- Joins a gearmotor's shaft to the plate sprocket that drives a rubber track.
- Shaft: 25 mm, with a key 8 × 7 × 40 that has round ends and stands 3 mm proud.
- Along the axis: the sprocket's back face lies 48 mm beyond the shaft's shoulder. A central screw clamps sprocket and hub against that shoulder.
- Sprocket: 10 mm plate, held by three M8 × 20 screws on a 66 mm circle.
- Torque: 109 N m rated, 185 N m peak, in both directions.
- Splashed with mud; the sprocket is a wear part and must come off without a puller.
- 800 a year.

The key decides the material. At 185 N m it pushes with 185 / 0.0125 = 14.8 kN on a face 3 mm high and 32 mm long, or 154 MPa, and the push reverses. Mild steel would have little left, so the hub is C45.

It is turned from bar. The hub is 48 mm long, which fills the space from shoulder to sprocket. Its boss is 45 mm across, which leaves 6.7 mm of steel over the keyway. The keyway is broached right through.

The flange is 84 mm across, so it backs the plate beyond the screw holes. Its 12 mm thickness takes the 10 mm of screw that passes the sprocket. Each screw carries 185 / (3 × 0.033) = 1.9 kN at peak.

The bore is 25.02 mm, a sliding fit. The threads are in the hub, so a worn sprocket comes off outward while the hub stays on its key. A 2 mm fillet eases the corner between boss and flange.

The part in build123d (millimetres):

```python
"""Sprocket hub. The flange's face is z = 0 and the boss rises from it; the keyway lies toward +x."""

import math
from build123d import *

ARC = "arc"  # marks an outline point that an arc passes through
LEAD_IN = 0.5


def polar(r, degrees, about=(0, 0)):
    return about[0] + r * math.cos(math.radians(degrees)), about[1] + r * math.sin(math.radians(degrees))


HUB_SCREW_R = 33
DRIVE_SHAFT_D = 25
DRIVE_KEY = (8, 7, 40)
DRIVE_KEYWAY = 15.8
HUB_L, HUB_D, HUB_FLANGE_D, HUB_FLANGE_T = 48, 45, 84, 12


def contour(points, plane=Plane.XY):
    """A face through corners (u, v), rounded corners (u, v, radius) and points on arcs (u, v, ARC)."""
    with BuildSketch() as sketch:
        with BuildLine():
            for k, here in enumerate(points):
                after, beyond = points[(k + 1) % len(points)], points[(k + 2) % len(points)]
                if after[-1] == ARC:
                    ThreePointArc(here[:2], after[:2], beyond[:2])
                elif here[-1] != ARC:
                    Line(here[:2], after[:2])
        make_face()
        for radius in sorted({p[2] for p in points if len(p) == 3} - {ARC}):
            corners = [p[:2] for p in points if p[2:] == (radius,)]
            fillet([v for v in sketch.vertices() if any(math.dist(c, (v.X, v.Y)) < 1e-4 for c in corners)], radius)
    return plane * sketch.sketch


def holes(d, depth, places):
    with Locations(*places):
        Hole(d / 2, depth)


def block(x, y, z, mode=Mode.ADD):
    with Locations((min(x), min(y), min(z))):
        Box(abs(x[1] - x[0]), abs(y[1] - y[0]), abs(z[1] - z[0]), align=Align.MIN, mode=mode)


HUB_BORE = DRIVE_SHAFT_D + 0.02
SPROCKET_HUB_SCREWS = [polar(HUB_SCREW_R, 60 + 120 * k) for k in range(3)]

bore, boss, flange, t, c = HUB_BORE / 2, HUB_D / 2, HUB_FLANGE_D / 2, HUB_FLANGE_T, LEAD_IN
with BuildPart() as part:
    revolve(contour([(bore + c, 0), (flange - c, 0), (flange, c), (flange, t - c), (flange - c, t), (boss, t, 2), (boss, HUB_L - c),
                     (boss - c, HUB_L), (bore + c, HUB_L), (bore, HUB_L - c), (bore, c)], Plane.XZ), Axis.Z)
    block((0, DRIVE_KEYWAY), (-DRIVE_KEY[0] / 2, DRIVE_KEY[0] / 2), (0, HUB_L), Mode.SUBTRACT)
    holes(8, t, SPROCKET_HUB_SCREWS)

result = part.part
```
